Each of our robot's three sensor boards looks out through a dark window, which passes their infrared light. We need a piece on the board's face that keeps the emitter's light, and glare from the window, away from the detector. It must also narrow the side view of the dock receiver.

Take the middle of the board's lower edge as datum, y up. The board is 24 mm wide, 31 mm high and 1.6 mm thick. Emitter and detector, both 3 mm round, stand at x ±6.5, y 19. The receiver sits between them, centred at x 0, y 19; allow 5.9 x 8.6 mm for it, and 5.4 mm of depth. Two 2 mm holes at x ±6.5, y 13.8 are yours to use, and the board's back is free around them.

The window moves, so stay within 7 mm of the board's face. Loads are only handling and vibration. Quantity: 180,000 a year.

Light has to be stopped between three parts that stand 6.5 mm apart, so one opaque block surrounds them all. Black ABS, injection moulded, does this in one shot and can be formed by heat afterwards. Its pigment must be carbon black, since some black dyes let infrared through, as the window's does.

The block is 6.5 mm high, inside the 7 mm limit. Emitter and detector each look through a tunnel 4.4 mm wide at its mouth, which clears their 3 mm bodies. About 1.3 mm of wall remains between each tunnel and the receiver's room. Draft narrows that room toward its roof: if it started at 5.9 x 8.6 mm, it would end at 5.8 x 8.5 mm, 0.1 mm less each way than the receiver is allowed. So it measures 6.1 x 8.8 mm at the board, and still 6.0 x 8.7 mm at its roof. The receiver sees out through a slit 2.4 mm wide and 6 mm high, which limits its view sideways but less so up and down.

Two 1.8 mm pegs stand on small feet, 1.6 mm thick, and pass through the board's holes. Their tails are heat-staked to heads 3.2 mm across, which can't pull back through 2 mm. No screws or glue are needed.

CAD program (build123d, mm):

```python
"""Sensor shroud. Stands on the sensor board's face, z = 0. Its tunnels keep the emitter's light and the window's glare from the detector; a slit gives the dock receiver its direction."""

import math
from build123d import *

DRAFT = 0.6  # on walls, ribs and bosses
THIN = 1.6  # ribs and small housings
WINDOW_Z = 49
PCB = 1.6
CLIFF = (16, 7, 11)
CLIFF_Z = 18
SENSOR_Z = CLIFF_Z + CLIFF[2]
EYE_X, EYE_Y, TUNNEL_D, SHROUD_H = 6.5, WINDOW_Z - SENSOR_Z - 1, 4.4, 6.5  # on the board: the 3 mm emitter and detector, each in its tunnel
RECEIVER, RECEIVER_SLIT = (5.9, 8.6, 5.4), 2.4  # what the dock receiver is allowed between them
RECEIVER_PLAY = 0.2  # its room is so much wider and higher at the board, as draft takes 0.11 by the roof
SHROUD_PEGS, PEG_HOLE = [(s * EYE_X, EYE_Y - 5.2) for s in (1, -1)], 2
PEG_D, PEG_TAIL, PEG_HEAD = 1.8, 2.8, 3.2  # the tails are heat-staked behind the board
SIDES = (1, -1)  # toward +x, toward -x
CUT = Mode.SUBTRACT


def both(*points):
    """The points at +x, and their mirror images at -x."""
    return [(s * x, y) for x, y in points for s in SIDES]


def polygon(points, radius=0, grow=0):
    """A sketch through the points; a third number rounds that corner."""
    with BuildSketch() as shape:
        Polygon(*[p[:2] for p in points], align=None)
        if grow:
            offset(amount=grow, kind=Kind.INTERSECTION)
        for p in points:
            if len(p) > 2:
                fillet(shape.vertices().sort_by_distance((p[0], p[1], 0))[0], p[2])
        if radius:
            fillet(shape.vertices(), radius)
    return shape.sketch


def rectangle(x0, x1, y0, y1, radius=0):
    return polygon([(x0, y0), (x1, y0), (x1, y1), (x0, y1)], radius)


def links(width, *pairs):
    """Round-ended bars, each between two points."""
    with BuildSketch() as shape:
        for a, b in pairs:
            with Locations(((a[0] + b[0]) / 2, (a[1] + b[1]) / 2)):
                SlotCenterToCenter(math.dist(a, b), width, rotation=math.degrees(math.atan2(b[1] - a[1], b[0] - a[0])))
    return shape.sketch


def drafted(sketch, z0, z1, angle=DRAFT):
    """The sketch at z0, drawn up or down to z1; it narrows on the way by the draft angle."""
    solids = []
    for face in sketch.faces():
        solid = Solid.extrude(Pos(0, 0, z0) * face, (0, 0, z1 - z0))
        if angle:
            sides = [f for f in solid.faces() if abs(f.normal_at().Z) < 0.5]
            solid = solid.draft(sides, Plane((0, 0, z0), z_dir=(0, 0, z1 - z0)), angle)
        solids.append(solid)
    return solids


def draw(sketch, z0, z1, mode=Mode.ADD, angle=DRAFT):
    """Feature: a drafted wall, rib or pocket."""
    add(drafted(sketch, z0, z1, angle), mode=mode)


def slab(sketch, z0, z1, mode=Mode.ADD):
    """Feature: a straight extrusion."""
    draw(sketch, z0, z1, mode, 0)


def cones(d, z0, z1, places=((0, 0),), angle=DRAFT):
    """Round solids, d across at z0, that narrow toward z1."""
    h, planes = abs(z1 - z0), [Plane((x, y, z0), z_dir=(0, 0, z1 - z0)) for x, y in places]
    return [Solid.make_cone(d / 2, d / 2 - h * math.tan(math.radians(angle)), h, p) if angle else Solid.make_cylinder(d / 2, h, p) for p in planes]


def core(d, z0, z1, places=((0, 0),)):
    """Feature: cored holes, d across at the mouth z0."""
    add(cones(d, z0, z1, places), mode=CUT)


def rod(d, z0, z1, places=((0, 0),)):
    add(cones(d, z0, z1, places, 0))


def receiver_room():
    wide, high, deep = RECEIVER
    wide, high = wide + RECEIVER_PLAY, high + RECEIVER_PLAY
    return drafted(rectangle(-wide / 2, wide / 2, EYE_Y - high / 2, EYE_Y + high / 2), 0, deep)[0]


staked = True

eyes, (wide, high, deep) = both((EYE_X, EYE_Y)), RECEIVER
with BuildPart() as shroud:
    draw(links(TUNNEL_D + 2.6, eyes), 0, SHROUD_H)
    draw(rectangle(-wide / 2 - 1.3, wide / 2 + 1.3, EYE_Y - high / 2 - 1.3, EYE_Y + high / 2 + 1.3, 1), 0, SHROUD_H)
    slab(links(PEG_HOLE + 1.6, *zip(eyes, SHROUD_PEGS)), 0, THIN)
    rod(PEG_D, 0, -PCB, SHROUD_PEGS)
    end = PEG_HEAD if staked else PEG_D
    rod(end, -PCB, -PCB - PEG_TAIL * (PEG_D / end) ** 2, SHROUD_PEGS)
    chamfer(shroud.faces().group_by(Axis.Z)[0].edges(), 0.3)
    core(TUNNEL_D, SHROUD_H, 0, eyes)
    add(receiver_room(), mode=CUT)
    slab(rectangle(-RECEIVER_SLIT / 2, RECEIVER_SLIT / 2, EYE_Y - 3, EYE_Y + 3), deep, SHROUD_H, CUT)

result = shroud.part
```
